Needed: 400 housings a year that hold a camera at the corner of a driverless carrier, looking 45 degrees back along its side. One part for left and right. Datum: vehicle centre; z 0 is the cover's mid-height.

- Camera: upright, 14.6 x 79 x 11 mm. A 1.5 mm front plate covers it. Its 4 mm lead goes inboard.
- Cover: 2 mm sheet, 113 mm high, with its side face at y 440. At (575, 440) it turns onto a slanted face that falls 90 mm in 170.
- Opening in the cover: 78 mm high, from x 567 round the corner and 36 mm along the slant.
- Two 4.5 mm holes in the cover at x 556, z ±31.
- Stand legs pass at y 480.
- Knocks from pallets and feet, indoors. It must look like part of the painted cover.

The camera's angle, the bend in the cover and a hold from behind make a shape with undercuts. A mould would need slides, which 400 a year would hardly repay, so it is sintered in PA12 and painted.

Outside it is a wedge as high as the cover, standing 25 mm out. The screws draw it 0.5 mm further, which leaves 14.5 mm to the stand's legs, or about 13 over the front plate. Its top and bottom slope in by 6 mm toward the outer edge, so knocks slide off. It starts at x 566 and ends at 615, which hides the opening's edges.

The 45-degree face has a pocket of 15 x 80 x 11 mm for the camera. A 9 mm hole takes the lead inboard.

A tongue, 8.4 mm thick and 77 high, reaches 18 mm behind the cover. Two 3.5 mm tapping screws go through the cover into its 2.7 mm holes. A blow from outside first closes the wedge's gap to the cover, about 0.4 mm, then presses its back onto the cover round the opening, so the rest does not hang on the threads. A pull does: it tips the tongue over the opening's edge at x 567, and the screws hold it 11 mm behind that edge. Pulled at its outer edge, 24 mm ahead of it, the pod loads each screw with 1.1 times the pull. Being symmetric about mid-height, the pod turns over for the other side.

The slot between wedge and tongue is 2.6 mm wide, from y 440 to 437.4. Paint, about 0.1 mm a side, makes the sheet 2.2 mm thick, and sintering spreads by some 0.3 mm either way, so the narrowest slot is 2.3 mm. At 2.0 mm, the same as the bare sheet, the pod would jam on the painted cover, and at 2.4 mm a narrow one still would. Slot and tongue are masked when the pod is painted. The screws draw the tongue against the inside of the cover, so the play shows as the gap behind the wedge: about 0.4 mm, and 0.7 at most.

The model, in build123d:

```python
"""Camera pod. A wedge that turns an upright camera 45 degrees back along the side."""

from build123d import *

HALF_L, HALF_W = 745, 440
CUT_X, CUT_Y = 170, 90  # the cut corners
LEDGE_Z = 157
SKIN = 2
SKIRT_Z = 44
SLIT_L = 76
POD_X, POD_OUT, POD_TAIL, POD_SCREW_X, POD_SCREW_PITCH, POD_WINDOW_H = 566, 25, 615, 556, 62, 78
POD_TAPER = 6
POD_LEAD_X = 588
POD_PLAY = 0.6  # in the slot for the skin: 0.2 for the skin's paint, the rest for the spread of sintering
BASE = (Align.CENTER, Align.CENTER, Align.MIN)
CENTRE = [(0, 0)]


def facet(a, b, z=0):
    """The upright face from a to b: x along it, y up, z outward, origin at its middle."""
    a, b = Vector(*a, z), Vector(*b, z)
    return Plane((a + b) / 2, x_dir=b - a, z_dir=(b - a).cross(Vector(0, 0, 1)))


POD_FACE = facet((POD_X + POD_OUT, HALF_W + POD_OUT), (POD_X, HALF_W))


def boss(d, z0, z1, at=CENTRE, plane=Plane.XY, mode=Mode.ADD):
    with Locations(plane.offset(min(z0, z1))), Locations(*at):
        Cylinder(d / 2, abs(z1 - z0), align=BASE, mode=mode)


def bore(d, z0, z1, at=CENTRE, plane=Plane.XY):
    boss(d, z0, z1, at, plane, Mode.SUBTRACT)


def block(length, width, z0, z1, at=CENTRE, plane=Plane.XY, r=0, mode=Mode.ADD):
    with BuildSketch(plane.offset(z0)) as outline:
        with Locations(*at):
            RectangleRounded(length, width, r) if r else Rectangle(length, width)
    extrude(outline.sketch, amount=z1 - z0, mode=mode)


def window(length, width, z0, z1, at=CENTRE, plane=Plane.XY, r=0):
    block(length, width, z0, z1, at, plane, r, Mode.SUBTRACT)


def outline_of(points, plane=Plane.XY, r=0):
    with BuildSketch(plane) as sketch:
        Polygon(*points, align=None)
        if r:
            fillet(sketch.vertices(), r)
    return sketch.sketch


def plate(points, z0, z1, plane=Plane.XY, r=0, mode=Mode.ADD):
    extrude(outline_of(points, plane.offset(z0), r), amount=z1 - z0, dir=plane.z_dir, mode=mode)


height, tongue = LEDGE_Z - SKIRT_Z, POD_WINDOW_H - 1
tail = (POD_TAIL, HALF_W - (POD_TAIL - HALF_L + CUT_X) * CUT_Y / CUT_X)
with BuildPart() as part:
    plate([(POD_X, HALF_W), (HALF_L - CUT_X, HALF_W), tail, (POD_X + POD_OUT, HALF_W + POD_OUT)], -height / 2, height / 2)
    for side in (-1, 1):
        plate([(HALF_W, side * height / 2), (HALF_W + POD_OUT, side * (height / 2 - POD_TAPER)), (HALF_W + POD_OUT, side * height / 2)], POD_X, POD_TAIL, Plane.YZ, mode=Mode.SUBTRACT)
    plate([(POD_X + 2, HALF_W + 1), (POD_X + 2, HALF_W - SKIN - POD_PLAY), (POD_SCREW_X - 7, HALF_W - SKIN - POD_PLAY), (POD_SCREW_X - 7, HALF_W - 11), (POD_X + 16, HALF_W - 11), (POD_X + 16, HALF_W + 1)], -tongue / 2, tongue / 2)  # tongue behind the skirt
    window(15, SLIT_L + 4, 0, -11, plane=POD_FACE)
    bore(9, -HALF_W - 8, 20 - HALF_W, [(POD_LEAD_X, 0)], Plane.XZ)
    bore(2.7, SKIN - HALF_W, 11 - HALF_W, [(POD_SCREW_X, side * POD_SCREW_PITCH / 2) for side in (-1, 1)], Plane.XZ)

result = part.part
```
